This part closes the rear of a robot joint's motor housing, holds the motor shaft's rear bearing and carries the brake.

Measured forward from the housing's rear end:
- Housing: aluminium, bore 71.2 mm, wall 1.9 mm, with a shoulder at 6 mm.
- Bearing: 24 mm outside, 5 mm wide, from 1 to 6 mm. The shaft is 15 mm.
- Brake: 56 mm across, bolted to the rear face with three M3 screws on a 48 mm circle; it holds 1.2 Nm.
- The motor's three leads, in a 4.5 mm bush, must pass outside the brake.
- The gear pushes the shaft along its axis with about 80 N.
- No room for screws in the housing's wall.

15 a year.

With a wall of 1.9 mm, the housing can't take screws, so the shield is pressed in. It is a plain disc, turned from 6061-T6, 6 mm thick to fill the space between shoulder and rear end.

It is 0.08 mm larger than the bore. That stretches the thin wall enough for a pressure of about 4 MPa, and with a friction of 0.15 the fit holds some 800 N, ten times the gear's push. A 0.3 mm chamfer leads it in.

The bearing sits in a 5 mm deep seat bored from the front, tight by 0.01 mm. Behind it a 1 mm lip with a 21 mm hole stops the outer race and clears the shaft. Three M3 threads take the brake. The lead hole lies 31.3 mm from the axis: it clears the brake's edge by 1 mm and leaves 2 mm to the rim.

CAD program (build123d, mm):

```python
"""Elbow shield. z runs forward, with 0 at the joint's output face; the housing's rear end lies at z = -70."""

import math
from types import SimpleNamespace as Sizes
from build123d import *

TIGHT = 0.005  # on the radius of a bearing seat, k5 or N7
LEAD = 0.4  # lead-in chamfer
SEAT_BORE = 46
NECK_BORE = 38
HEAD = Sizes(bore=40, outside=48, top=-10, ring=2.5, rim=55.8, seat=-22, body=SEAT_BORE, bolt_r=52, bolt=4,
             spline_r=42.5, spline_top=-25, spline_seat=-35, spline_bolt_r=37.5, cup_r=31.75, cup_top=-3, boss_r=20, boss_bolt_r=15,
             spline_bolts=12, disc_top=2, disc_r=41, disc_bolt_r=36.5, window=(21, 31))
WRIST_HEAD = Sizes(bore=30, outside=38, top=-4, ring=2, rim=45, seat=-15, body=NECK_BORE, bolt_r=41.5, bolt=3,
                   spline_r=35, spline_top=-21.5, spline_seat=-27.5, spline_bolt_r=31, cup_r=25.4, cup_top=-13.5, boss_r=15.5, boss_bolt_r=11.5,
                   spline_bolts=8, disc_top=-8.5, disc_r=32, disc_bolt_r=25.5, window=(15.5, 21.5))
DRIVES = {  # press: on the radius of the end shield, whose fit holds the brake and the wave generator's thrust
    85: Sizes(head=HEAD, stack=13, turns=5.5, gap_r=31.5, rotor_bore=25.5, bearing=-42, stack_top=-48.5, step=-48, shield=-68, press=0.045, tail_bearing=-73, brake_r=28, brake=11, brake_bolt_r=24, brake_bolt=3),
    70: Sizes(head=HEAD, stack=10, turns=5, gap_r=25.5, rotor_bore=20, bearing=-42, stack_top=-48, step=-48, shield=-64, press=0.04, tail_bearing=-69, brake_r=28, brake=11, brake_bolt_r=24, brake_bolt=3),
    50: Sizes(head=WRIST_HEAD, stack=8, turns=4, gap_r=17.5, rotor_bore=13, bearing=-34, stack_top=-38.5, step=-37, shield=-51, press=0.035, tail_bearing=-54, brake_r=19, brake=8, brake_bolt_r=16.5, brake_bolt=2),
}
SHAFT_BEARING_R, SHAFT_BEARING_WIDTH = 12, 5  # 6802
LEAD_HOLE = 4.5
Z = Vector(0, 0, 1)


def sin(degrees):
    return math.sin(math.radians(degrees))


def cos(degrees):
    return math.cos(math.radians(degrees))


def circle_of(r, count, start=0):
    return [(r * cos(start + 360 * k / count), r * sin(start + 360 * k / count)) for k in range(count)]


def aim(at, way, x=None):
    """The place at a point whose z axis runs along way."""
    return Location(Plane(at, x_dir=x, z_dir=way))


def half_section(points, plane=Plane.XZ):
    """Half section of a round piece from (radius, z); a third number chamfers that corner."""
    corners = []
    for before, here, after in zip(points[-1:] + points[:-1], points, points[1:] + points[:1]):
        p = Vector(here[:2])
        corners += [p + (Vector(q[:2]) - p).normalized() * here[2] for q in (before, after)] if len(here) > 2 else [p]
    return outline([(p.X, p.Y) for p in corners], plane=plane)


def outline(points, radius=0, plane=Plane.XY):
    """A closed outline whose corners are rounded by radius, or by a third number of their own."""
    if sum(a[0] * b[1] - a[1] * b[0] for a, b in zip(points, points[1:] + points[:1])) < 0:
        points = points[::-1]
    with BuildSketch(plane) as sketch:
        Polygon(*[p[:2] for p in points], align=None)
        for p in points:
            if r := p[2] if len(p) > 2 else radius:
                fillet(sketch.vertices().sort_by_distance((*p[:2], 0))[0], r)
    return sketch.sketch


def up(points, z):
    return [((x, y, z), Z) for x, y in points]


def sink(profile, mouths):
    """Takes a round hollow of (radius, depth) out of the piece being built, at each mouth."""
    section = Face(Wire.make_polygon([(r, 0, z) for r, z in [(0, profile[0][1]), *profile]]))
    hollow = Solid.revolve(section, 360, Axis.Z)
    add([hollow.moved(aim(at, way)) for at, way in mouths], mode=Mode.SUBTRACT)


def drill(mouths, d, depth):
    sink([(d / 2, 0), (d / 2, depth), (0, depth)], mouths)


def brake_face(size):
    return DRIVES[size].tail_bearing - 1


def lead_hole(size):
    """Where the stator's leads pass the end shield."""
    return ((size / 2 + DRIVES[size].brake_r) / 2 - 0.2, 0)


size = 70

d, end, rim = DRIVES[size], brake_face(size), size / 2 + 0.6 + DRIVES[size].press
top = d.tail_bearing + SHAFT_BEARING_WIDTH
boss = [(SHAFT_BEARING_R + 2, d.shield), (SHAFT_BEARING_R + 2, top)] if top > d.shield else []
with BuildPart() as shield:
    revolve(half_section([(SHAFT_BEARING_R - 1.5, end), (rim, end), (rim, d.shield, 0.3), *boss, (SHAFT_BEARING_R - TIGHT, top, LEAD), (SHAFT_BEARING_R - TIGHT, d.tail_bearing),
                          (SHAFT_BEARING_R - 1.5, d.tail_bearing)]), Axis.Z)
    drill(up(circle_of(d.brake_bolt_r, 3, 90), end), d.brake_bolt, d.shield - end)
    drill(up([lead_hole(size)], end), LEAD_HOLE, d.shield - end)

result = shield.part
```
